- Closes the upper end of a camera mast and carries the camera's tilt hinge, which is set by hand and must then hold.
- Datum: centre of the tube's end; y to the back, z along the tube, mm.
- Tube: 25 square, 21 inside. An M3 screw comes through its back wall at z -10.
- Hinge axis: sideways, at y 15, z 16.
- Camera fork: legs 26 apart, crotch face 12.03 from the axis. At mid travel it points 40° back from the tube's line, and must stop 45° either side.
- Hinge bolt: 8 mm shoulder, from its head 12 left of the middle plane to 13 right.
- Under its head: shim and disc spring, 1.25 together, then a friction washer. A second washer lies at the far leg. Washers are 18 x 1 and glued to this piece.
- The camera's weight asks 0.25 N·m; the hinge slips at 1.
- Damp. Ten a year.

The stops, the hinge and the plug must sit true to one another, so the piece is milled from aluminium 6061-T6 and anodised.

Two flats, each 12 mm from the hinge axis and at right angles, form the stops. The fork's crotch, at 12.03, just clears the round between them and lands flat on one or the other after 45°. No pin or screw is needed. The round has the hinge as its centre.

The body is 25 wide, like the tube, so 0.5 remains to each leg. On the bolt-head side an 18.4 mm seat is 2.75 deep, which holds washer, spring and shim under the head. On the far side the seat is 0.5 deep, so the 1 mm washer stands out and fills the gap to the leg. Between the seats 21.75 mm of metal guides the bolt.

Below, a plug of 20.6 mm square and 20 long enters the tube. It lies against the back wall, where its M3 thread is.

The part in build123d (millimetres):

```python
"""Mast top. Here z counts from the hinge at the mast's foot, so the centre of the tube's end, the brief's datum, is at z 217."""

import math
from typing import NamedTuple
from build123d import *

def sin(angle):
    return math.sin(math.radians(angle))


def cos(angle):
    return math.cos(math.radians(angle))


def tan(angle):
    return math.tan(math.radians(angle))


class Holes(NamedTuple):
    """A pattern of like holes. depth is that of the full diameter or the thread; sink is a countersink's diameter, recess a counterbore's diameter and depth; a flat one has no drill point."""

    name: str
    at: list
    along: tuple
    d: float
    depth: float
    kind: str = "drill"
    through: bool = False
    sink: float = 0
    recess: tuple = ()
    fine: float = 0
    flat: bool = False

    @property
    def pitch(self):
        return self.fine or COARSE[self.d]

    @property
    def core(self):
        """Diameter and depth of the drill that opens it."""
        if self.kind == "tap":
            return round(self.d - self.pitch + 0.001, 1 if self.d > 3 else 2), self.depth + 2 * self.pitch
        return (round(self.d - (0.2 if self.d <= 13 else 0.5), 1), self.depth + (1 if self.through else 0.5)) if self.kind == "ream" else (self.d, self.depth)


PX = (1, 0, 0)
NX = (-1, 0, 0)
PY = (0, 1, 0)
NY = (0, -1, 0)
PZ = (0, 0, 1)
COARSE = {2: 0.4, 2.5: 0.45, 3: 0.5, 4: 0.7, 5: 0.8, 6: 1, 8: 1.25}
TUBE_PLAY = 0.2
MAST_ANGLE = 40
MAST_W = 25
MAST_WALL = 2
MAST_TUBE = (33, 217)
MAST_PLUG = 20
MAST_SLOT = 26
TILT_AT, TILT_R, TILT_RANGE = (15, 233), 12, 45
BOLT_D = 8
BOLT_L = 25
WASHER_T = 1
WASHER_SEAT_D = 18.4
SOFT_SPRING = (0.6, 1.05, 0.75, 1)
SHIM = (8.1, 14, 0.5)  # DIN 988; it is chosen from 0.3 to 0.7 to give the springs their fitted height


def at(point, z, x=None):
    """A place whose z points along z."""
    return Location(Plane(point, x_dir=x or (PY if abs(z[0]) > 0.5 else PX), z_dir=z))


def outline(*corners):
    """A polygon; a third number rounds that corner."""
    with BuildSketch() as flat:
        with BuildLine():
            Polyline(*[c[:2] for c in corners], close=True)
        make_face()
        for u, v, r in [c for c in corners if len(c) > 2 and c[2]]:
            fillet(flat.vertices().sort_by_distance((u, v, 0))[0], r)
    return flat.sketch


def oblong(u0, u1, v0, v1, r=0):
    return outline((u0, v0, r), (u1, v0, r), (u1, v1, r), (u0, v1, r))


def discs(d, *centres):
    with BuildSketch() as flat:
        with Locations(*centres or [(0, 0)]):
            Circle(d / 2)
    return flat.sketch


def prism(sketch, axis, start, end, mode=Mode.ADD):
    """Extrudes a sketch from start to end along x (drawn in y, z), y (drawn in x, z) or z."""
    plane, along = {"x": (Plane.YZ, PX), "y": (Plane.XZ, PY), "z": (Plane.XY, PZ)}[axis]
    extrude(Pos(Vector(along) * min(start, end)) * (plane * sketch), amount=abs(end - start), dir=along, mode=mode)


def contour(*points):
    """A half section through the z axis, from diameters and heights."""
    return Plane.XZ * outline(*[(p[0] / 2, *p[1:]) for p in points])


def bore(tool, *places):
    """Takes a revolved half section out at each place."""
    solid = Solid.revolve(tool.face(), 360, Axis.Z)
    add([place * solid for place in places], mode=Mode.SUBTRACT)


def drill(*patterns):
    for h in patterns:
        mouth = [(h.recess[0], 0), h.recess, (h.d, h.recess[1])] if h.recess else [(h.sink, 0), (h.d, (h.sink - h.d) / 2)] if h.sink else [(h.d, 0)]
        core, floor = h.core
        pilot = [(core, h.depth), (core, floor)] if h.kind != "drill" else []
        end = [(0, h.depth)] if h.through else [*pilot, (0, floor + (0 if h.flat else core / 2 / tan(59)))]
        bore(contour((0, 0), *mouth, (h.d, h.depth), *end), *[at(point, h.along) for point in h.at])


MAST_X = MAST_W / 2
SLOT_X = MAST_SLOT / 2
BOLT_SEAT_X = BOLT_L - SLOT_X


def spring_stack(spring):
    """The fitted height of a shim and the disc springs under it."""
    thickness, _, fitted, count = spring
    return SHIM[2] + fitted + (count - 1) * thickness


def washer_seats(spring):
    """How deep the friction washers lie in the near and the far face."""
    return {1: MAST_X - BOLT_SEAT_X + spring_stack(spring) + WASHER_T, -1: MAST_X - SLOT_X + WASHER_T}


def friction_pivot(y, z, spring):
    drill(Holes("pivot", [(MAST_X, y, z)], NX, BOLT_D, MAST_W, "ream", True))
    for side, depth in washer_seats(spring).items():
        prism(discs(WASHER_SEAT_D, (y, z)), "x", side * MAST_X, side * (MAST_X - depth), Mode.SUBTRACT)


MAST_INSIDE = MAST_X - MAST_WALL
MAST_SCREW_Z = (MAST_TUBE[0] + MAST_PLUG / 2, MAST_TUBE[1] - MAST_PLUG / 2)
PLUG_HOLES = [Holes("tube screw", [(0, MAST_INSIDE, z)], NY, 3, 7.5, "tap") for z in MAST_SCREW_Z]


def mast_plug():
    """It lies against the wall that it is screwed to."""
    return oblong(TUBE_PLAY - MAST_INSIDE, MAST_INSIDE - TUBE_PLAY, 2 * TUBE_PLAY - MAST_INSIDE, MAST_INSIDE, 1)


def mast_top_side():
    """The yoke's crotch meets one flat or the other at the ends of the tilt."""
    (y, z), level = TILT_AT, 90 - MAST_ANGLE
    low, high, reach = level - TILT_RANGE, level + TILT_RANGE, TILT_R / cos(TILT_RANGE)
    back = y + (TILT_R - (MAST_TUBE[1] - z) * sin(low)) / cos(low)
    top = z + (TILT_R + (MAST_X + y) * cos(high)) / sin(high)
    return outline((-MAST_X, MAST_TUBE[1]), (back, MAST_TUBE[1]), (y + reach * cos(level), z + reach * sin(level), TILT_R), (-MAST_X, top))


with BuildPart() as top:
    prism(mast_top_side(), "x", -MAST_X, MAST_X)
    prism(mast_plug(), "z", MAST_TUBE[1] - MAST_PLUG, MAST_TUBE[1])
    friction_pivot(*TILT_AT, SOFT_SPRING)
    drill(PLUG_HOLES[1])

result = top.part
```
